Inside a robot's hollow upper arm, a cable conduit 33.5 mm across enters at each end through an opening in the casting. It must be held there with a cable tie, so that its bending outside does not work its way in.

Requirements, from the midpoint between two lugs beside the opening:
- The lugs have 5.5 mm holes at x ±34 mm and are 8 mm thick. The part lies against their inner faces.
- M5 screws go in from outside. Behind the part the conduit leaves no room for a spanner.
- The opening is 88 mm wide.
- From the lugs' inner faces to the casting's floor there are at least 43 mm, for the part and the conduit together.
- The conduit runs along y and is tied at y 15 mm.
- It may tug with 100 N in any direction.
- 2,000 a year, indoors, in oily dust.

With no room for a nut, the part itself must hold the threads. I cut it by laser from 6.35 mm mild steel and tap two M5 holes, 68 mm apart. That is thick enough for seven turns of thread, and with the conduit it takes up about 40 of the 43 mm. Zinc plating protects it.

The bar is 82 by 14 mm and goes through the 88 mm opening. A pull of 100 N in its middle bends it with 100 × 68 / 4 = 1,700 N mm, or about 18 MPa.

A tongue 14 mm wide rises from the middle to y 30 mm. The tie goes round it at 15 mm, and a head 26 mm wide at the end keeps the tie from slipping off. The outline's corners are rounded to 2.5 mm, but that alone would not protect the tie or the conduit: the tie bends over the tongue's long edges, the conduit lies on those of the inner face, and the laser leaves both sharp. So the edges of both faces are rounded to 0.5 mm all round, ahead of plating.

The part in CadQuery (millimetres):

```python
"""Loom bar."""

import cadquery as cq

TAPPED_PLATE = 6.35
LOOM_BAR = (82, 14)
BAR_SCREWS = (5, [(-34, 0), (34, 0)])  # size, spots
TIE_TONGUE = 14

size, spots = BAR_SCREWS

blank = (
    cq.Workplane("XY")
    .rect(*LOOM_BAR)
    .extrude(TAPPED_PLATE)
    .union(cq.Workplane("XY").center(0, 15).rect(TIE_TONGUE, 30).extrude(TAPPED_PLATE))
    .union(cq.Workplane("XY").center(0, 26.5).rect(TIE_TONGUE + 12, 7).extrude(TAPPED_PLATE))
    .edges("|Z")
    .fillet(2.5)
)

bar = (
    blank
    .faces("<Z or >Z")
    .edges()
    .fillet(0.5)  # both faces, all round: the tie and the conduit bear on these edges
    .cut(cq.Workplane("XY").pushPoints(spots).circle(size / 2).extrude(TAPPED_PLATE))
)

result = bar
```
